- Needed: 5,000 a year, for the lower end of a pipette's thumb plunger. The piece ends the plunger's travel both ways.
- Datum: the lower end face of a stainless screw, a ring 4.3 to 5.8 mm across. The piece rests against it from below.
- Above the datum, the screw's 4.3 mm bore runs up 33 mm. In it a hexagonal rod, 2.5 mm across flats, ends in a pin 2.015 mm across and 3.5 mm long, to be joined permanently.
- Round the piece: a nut's mouth, 7.5 mm across.
- Below: a stainless shaft with a 2 mm end pushes up with 4 to 6.5 N. When pressed, the piece lands on a flat plastic ring with a 4.7 mm hole.
- The thumb can push with 60 N.
- Steam at 121 °C.

The stop touches stainless steel above and below, so I choose brass, which doesn't gall on it. It is turned from bar.

A disc 6 mm across covers the screw's 5.8 mm end face and clears the nut's mouth by 0.75 mm all round. It is 1.2 mm thick. On the plastic ring it bears on π/4 × (6² - 4.7²) = 10.9 mm², so 60 N gives 5.5 MPa.

A hub, 3.8 mm across and 5 mm long, stands up into the screw's bore with 0.25 mm clearance a side. Its reamed 2.0 mm hole grips the rod's pin with 0.015 mm of interference. The hole is 4.5 mm deep for a 3.5 mm pin, so the rod's shoulder seats on the hub before the pin bottoms. That shoulder has 2.3 mm² and takes the thumb's 60 N at 26 MPa; the press fit only has to keep the pieces together.

CAD program (CadQuery, mm):

```python
"""Plunger stop."""

import cadquery as cq

ROD_PIN_D = 2
ROD_PIN_L = 3.5
STOP_D, STOP_T, STOP_HUB_D, STOP_HUB_L = 6, 1.2, 3.8, 5

r, floor = STOP_HUB_D / 2, STOP_HUB_L - ROD_PIN_L - 1

result = (
    cq.Workplane("XZ")
    .polyline([
        (0, -STOP_T),
        (STOP_D / 2, -STOP_T),
        (STOP_D / 2, 0),
        (r, 0),
        (r, STOP_HUB_L - 0.4),
        (r - 0.4, STOP_HUB_L),
        (ROD_PIN_D / 2, STOP_HUB_L),
        (ROD_PIN_D / 2, floor),
        (0, floor - 0.3 * ROD_PIN_D),
    ])
    .close()
    .revolve(360, (0, 0, 0), (0, 1, 0))
)
```
